This frame of a hand strap tensioner stands on the load, is held by one hand, and carries 9 kN between a toothed plug under the strap and a pin above it. From the sole and the resting shaft (x rearward, y toward the ratchet) it takes the M14 x 1 plug at x 0, y -8.5, locked by a 1.2 mm wire staple with legs 22 mm apart; a 10 mm pin at x 12.5, z 51, between support cheeks at y -15 and 8.4; and 5 mm strap-guide dowels at x -22.5 and 16, z 9.6. It must also clear a 35 mm wheel (y -14.5 to -2), stop its 14 mm shaft at z 25 after moving 3.9 mm forward and 2.3 up, seat a torsion spring of 19.5 mm bore round the pin, and take 2.2 kN from the handle's heel at x 29, z 36; 4,000 a year.

The load runs from plug to pin round an open throat, so the part is a C-frame in bending. I cast it by the investment process in 42CrMo4 at 30 HRC, mill the fits and paint the rest. One casting joins foot, wall, boss and a closed grip loop.

The wall is 8 mm thick. Its window is 15 mm wide, and its ends stop the shaft. The pivot boss has a 13 mm radius and is hollowed to clear the wheel, which leaves 5.3 mm of metal beside the pin's hole. That is less than I would like, but the wheel allows little more. Behind the boss an 18 mm hub carries the spring.

A buttress backs the rear dowel's hole. A pad with a 68 degree front face takes the heel. The sole has a 3 mm wide groove for the staple, and a wide rear foot steadies the frame.

The part in CadQuery (millimetres):

```python
"""Base."""

import cadquery as cq
from math import atan2, cos, degrees, radians, sin, sqrt, tan

AXLE_Z = 25
PIVOT = cq.Vector(12.5, 26)
LIFT = 9
PLAY = 0.05
EDGE = 1.5
GUIDE_Y = -1.7
PIVOT_BOSS_Y = (-14.6, 1.9)
WALL_Y = (0, 8)
GRIP_Y = (0, 17)
MID_Y = sum(GRIP_Y) / 2
FOOT_T, LANE_Z = 6.5, 7  # the strap lies on a land of the front foot; the support has a toe beyond the strap's open edge, and its tip ends 1.7 mm below the land
FOOT_X, FOOT_FLARE, FOOT_CORNER_Y, FOOT_CORNER_R, FOOT_BULGE_Y = (-30.3, 21.5), 4, -26.5, (3, 8), -35.5
FOOT_EDGE = [(0, 0, 0, 0), (1.6, 0, 0.2, 0), (3.4, 0.4, 1.7, 0.2), (4.6, 1.2, 4.5, 0.6)]  # height; set-back at nose, side and rear
FOOT_TOP = [(5, 1.7, 13.5, 0.9), (6.2, 4, 15.5, 1.8), (LANE_Z, 7, 17.5, 3.5)]
WALL = [(-30, 0), (-30, 18), (-20, 18), (-19, 37), (-6, 42), (8, 38.5)]  # its top stays under the support's hood, whose inside has a 25.5 mm radius about the shaft
NECK = [(-8, 36), (3, 52), (22, 50), (28, 33), (12, 30)]
PIVOT_BOSS_R = 13
RELIEF_R, SPRING_HUB_D = 18.5, 18  # the pivot boss is hollowed to clear the wheel, and its hub carries the spring's coil
SHROUD_R, SHROUD_Z = (20, 27.5), (17, 29)
THRUST_R, THRUST_Y = 13, -1.6
SEAT_Z, SEAT_DEPTH = 11, 0.6  # round the front guide pin
ROOT_R, ROOT_X = 2, (-14, 21)  # fillet where the foot leaves the wall
BUTTRESS, BUTTRESS_Y = [(1, 0), (1, 5), (17, 23), (25, 23), (25, 0)], 14  # backs the wall at the rear guide pin
GRIP_TOP = [(21, 0), (21, 17), (30.5, 38.5), (100, 36)]
GRIP_TAIL = [(126, 24), (135.5, 0)]
GRIP_HOLE = [(27, FOOT_T), (27, 22.5), (44, 32.5), (123, 28.5), (123, FOOT_T)]
GRIP_HOLE_R = [8.5, 10, 25, 14, 8]
RAIL_X, RAIL_Z, RAIL_PROUD = (41, 47, 97, 101), (0.4, 5.2), 0.9  # a raised strip on the flank of the grip's lower rail
PAD_Y, PAD_REAR, PAD_Z = (7.2, 34), 42, (32.5, 42)
PAD_SLOPE = 68  # of the pad's front face
LOBE_X, LOBE_Y = (22, 46), 31  # the foot on the ratchet side
REAR_FOOT_X, REAR_FOOT_W, REAR_TIP_T = (111, 134), 64, 4.5
WINDOW_W = 15
GUIDE_HOLE = 4.99
GUIDE_Z = 9.6
GUIDE_X = (-22.5, 16)
PLUG_D = 14
PLUG_Y = -8.5
SOLE_GROOVE_W, SOLE_GROOVE = 3, 2.8  # its round ends are the spot faces of the wire's holes
WIRE_HOLE = 1.8
WIRE_HOLES = 22
HEEL_AT, HEEL_R = cq.Vector(14, 17), 16
JOURNAL_D = 14
PIN_D = 10


def polar(r, angle):
    return cq.Vector(r * cos(radians(angle)), r * sin(radians(angle)))


AXLE = cq.Vector(0, AXLE_Z)
FULCRUM = AXLE + HEEL_AT + polar(HEEL_R, PAD_SLOPE - 90)
PAD = [*[(FULCRUM.x + (z - FULCRUM.y) / tan(radians(PAD_SLOPE)), z) for z in PAD_Z], *[(PAD_REAR, z) for z in PAD_Z[::-1]]]


def turned(point, about, angle):
    arm = point - about
    c, s = cos(radians(angle)), sin(radians(angle))
    return about + cq.Vector(arm.x * c - arm.y * s, arm.x * s + arm.y * c)


RISE = turned(AXLE, AXLE + PIVOT, -LIFT) - AXLE
INSET = (WINDOW_W - JOURNAL_D + PLAY) / 2


def side(y):
    """Side-view plane at y; it extrudes toward the open side."""
    return cq.Workplane("XZ", origin=(0, y, 0))


def slab(outline, y0, y1, near=0, far=0):
    """A side-view outline from y0 to y1, with radii on its near and far edges."""
    part = side(y1).placeSketch(outline).extrude(y1 - y0)
    if near:
        part = part.faces("<Y").edges().fillet(near)
    if far:
        part = part.faces(">Y").edges().fillet(far)
    return part


def rod(at, d, y0, y1):
    return side(y1).moveTo(at.x, at.y).circle(d / 2).extrude(y1 - y0)


def round_corners(shape, points, radii):
    for point, radius in zip(points, radii):
        if radius:
            corner = cq.NearestToPointSelector((point[0], point[1], 0))
            shape = shape.reset().vertices(corner).fillet(radius)
    return shape.reset()


def rounded(points, radii=()):
    """A polygon with a radius, or 0, at each corner."""
    return round_corners(cq.Sketch().polygon([*points, points[0]]), points, radii)


def window(width, y0, y1):
    """The shaft's way through the wall; its ends stop the support."""
    middle = AXLE + RISE * 0.5
    run = RISE.Length - 2 * INSET
    return (
        side(y1)
        .moveTo(middle.x, middle.y)
        .slot2D(run + width, width, degrees(atan2(RISE.y, RISE.x)))
        .extrude(y1 - y0)
    )


def grip(y0, y1):
    return (
        side(y1)
        .moveTo(*GRIP_TAIL[-1])
        .polyline(GRIP_TOP, includeCurrent=True)
        .tangentArcPoint(GRIP_TAIL[0], relative=False)
        .tangentArcPoint(GRIP_TAIL[1], relative=False)
        .close()
        .extrude(y1 - y0)
        .cut(slab(rounded(GRIP_HOLE, GRIP_HOLE_R), y0, y1))
    )


def foot_section(z, nose, flank, rear):
    x0, x1, y = FOOT_X[0] + nose, FOOT_X[1] - rear, FOOT_CORNER_Y + flank * 0.8
    outline = (
        cq.Workplane("XY")
        .polyline([(x0, y), (x0, WALL_Y[1] / 2), (x1 + FOOT_FLARE, WALL_Y[1] / 2), (x1, y)])
        .threePointArc(((x0 + x1) / 2, FOOT_BULGE_Y + flank), (x0, y))
        .close()
        .val()
    )
    section = round_corners(cq.Sketch().face(outline), [(x0, y), (x1, y)], FOOT_CORNER_R)
    return section.faces().val().outerWire().moved(cq.Location((0, 0, z)))


def front_foot():
    edge = cq.Solid.makeLoft([foot_section(*row) for row in FOOT_EDGE])
    top = cq.Solid.makeLoft([foot_section(*row) for row in FOOT_EDGE[-1:] + FOOT_TOP], True)
    return cq.Workplane(obj=edge).union(cq.Workplane(obj=top))


def rear_foot():
    x0, x1 = REAR_FOOT_X
    half = REAR_FOOT_W / 2
    crown = (
        cq.Workplane("YZ", origin=(0, MID_Y, 0))
        .polyline([(-half - 1, REAR_TIP_T), (-half - 1, 0), (half + 1, 0), (half + 1, REAR_TIP_T)])
        .threePointArc((0, FOOT_T - 0.1), (-half - 1, REAR_TIP_T))
        .close()
        .extrude(x1 + 1)
    )
    return (
        cq.Workplane("XY", origin=(0, MID_Y, 0))
        .placeSketch(rounded([(x0, -half), (x1, -half), (x1, half), (x0, half)], [9, 13, 13, 9]))
        .extrude(FOOT_T)
        .intersect(crown)
        .faces(">Z")
        .edges()
        .fillet(3)
    )


def shroud():
    y0, y1 = PIVOT_BOSS_Y[0] + 1, WALL_Y[0] + 1
    r, z0, z1 = SHROUD_R[1], SHROUD_Z[0], AXLE_Z + PIVOT.y - 5
    below = (
        cq.Workplane("YZ")
        .polyline([(y0 - 5, SHROUD_Z[1] + 5), (y0 - 5, 0), (y0 + SHROUD_Z[1], 0)])
        .close()
        .extrude(50)
    )
    return (
        side(y1)
        .moveTo(10, z0)
        .lineTo(sqrt(r**2 - (z0 - AXLE_Z) ** 2), z0)
        .threePointArc((r, AXLE_Z), (sqrt(r**2 - (z1 - AXLE_Z) ** 2), z1))
        .lineTo(10, z1)
        .close()
        .extrude(y1 - y0)
        .faces("<Y")
        .edges()
        .fillet(EDGE)
        .cut(below)
    )


def base_casting():
    pivot = AXLE + PIVOT
    boss = rod(pivot, 2 * PIVOT_BOSS_R, *PIVOT_BOSS_Y).faces("<Y").edges().fillet(1).faces(">Y").edges().fillet(0.6)
    wall = rounded([*WALL, GRIP_TOP[2], (24, 22), (24, 0)], [0, 2.5, 3, 9, 12, 10])
    frame = grip(*WALL_Y).union(slab(wall, *WALL_Y)).faces("<Y").edges().fillet(EDGE)
    rail = (
        cq.Workplane("XY", origin=(0, 0, RAIL_Z[0]))
        .polyline([*zip(RAIL_X, (0.3, -RAIL_PROUD, -RAIL_PROUD, 0.3)), (RAIL_X[-1], EDGE + 1), (RAIL_X[0], EDGE + 1)])
        .close()
        .extrude(RAIL_Z[1] - RAIL_Z[0])
    )
    lobe = (
        cq.Workplane("XY")
        .placeSketch(rounded([(LOBE_X[0], MID_Y), (LOBE_X[1], MID_Y), (LOBE_X[1], LOBE_Y), (LOBE_X[0], LOBE_Y)], [0, 0, 10, 4]))
        .extrude(FOOT_T - 0.2)
        .faces(">Z")
        .edges()
        .fillet(2)
    )
    seat = slab(rounded([(-31, LANE_Z), (ROOT_X[0], LANE_Z), (ROOT_X[0], SEAT_Z), (-31, SEAT_Z)]), -1, SEAT_DEPTH)
    root = (
        cq.Workplane("YZ", origin=(ROOT_X[0], 0, 0))
        .moveTo(-ROOT_R, LANE_Z)
        .threePointArc(
            (-ROOT_R + ROOT_R * sin(radians(45)), LANE_Z + ROOT_R - ROOT_R * cos(radians(45))),
            (0, LANE_Z + ROOT_R),
        )
        .lineTo(1, LANE_Z + ROOT_R)
        .lineTo(1, LANE_Z - 3.5)
        .lineTo(-ROOT_R, LANE_Z - 3.5)
        .close()
        .extrude(ROOT_X[1] - ROOT_X[0])
    )
    return (
        shroud()
        .cut(window(2 * SHROUD_R[0], PIVOT_BOSS_Y[0], WALL_Y[0]))
        .union(boss)
        .cut(window(2 * RELIEF_R, PIVOT_BOSS_Y[0], WALL_Y[0]))
        .union(rod(pivot, SPRING_HUB_D, PIVOT_BOSS_Y[1], WALL_Y[1]))
        .union(slab(rounded(NECK), THRUST_Y + 0.2, PIVOT_BOSS_Y[1] - 0.6))
        .union(frame)
        .union(grip(WALL_Y[1], GRIP_Y[1]).faces(">Y").edges().fillet(EDGE))
        .union(slab(rounded(PAD, [1, 1.5, 1.5, 1]), *PAD_Y, near=0.5, far=0.5))
        .union(slab(rounded(BUTTRESS, [0, 2, 2]), WALL_Y[1], BUTTRESS_Y))
        .union(rail)
        .union(front_foot())
        .union(rear_foot())
        .union(lobe)
        .cut(seat)
        .union(root)
        .union(window(2 * THRUST_R, THRUST_Y, WALL_Y[0]).faces("<Y").edges().fillet(1))
    )


guide_holes = (
    side(BUTTRESS_Y)
    .pushPoints([(x, GUIDE_Z) for x in GUIDE_X])
    .circle(GUIDE_HOLE / 2)
    .extrude(BUTTRESS_Y - GUIDE_Y)
)
plug = cq.Workplane("XY", origin=(0, PLUG_Y, 0)).circle(PLUG_D / 2).extrude(LANE_Z + 0.5)
wire_holes = (
    cq.Workplane("XY", origin=(0, PLUG_Y, 0))
    .pushPoints([(-WIRE_HOLES / 2, 0), (WIRE_HOLES / 2, 0)])
    .circle(WIRE_HOLE / 2)
    .extrude(LANE_Z + 0.5)
)
groove = (
    cq.Workplane("XY", origin=(0, PLUG_Y, 0))
    .slot2D(WIRE_HOLES + SOLE_GROOVE_W, SOLE_GROOVE_W)
    .extrude(SOLE_GROOVE)
)

result = (
    base_casting()
    .cut(window(WINDOW_W, THRUST_Y, WALL_Y[1]))
    .cut(rod(AXLE + PIVOT, PIN_D, PIVOT_BOSS_Y[0], WALL_Y[1]))
    .cut(guide_holes)
    .cut(plug)
    .cut(wire_holes)
    .cut(groove)
)
```
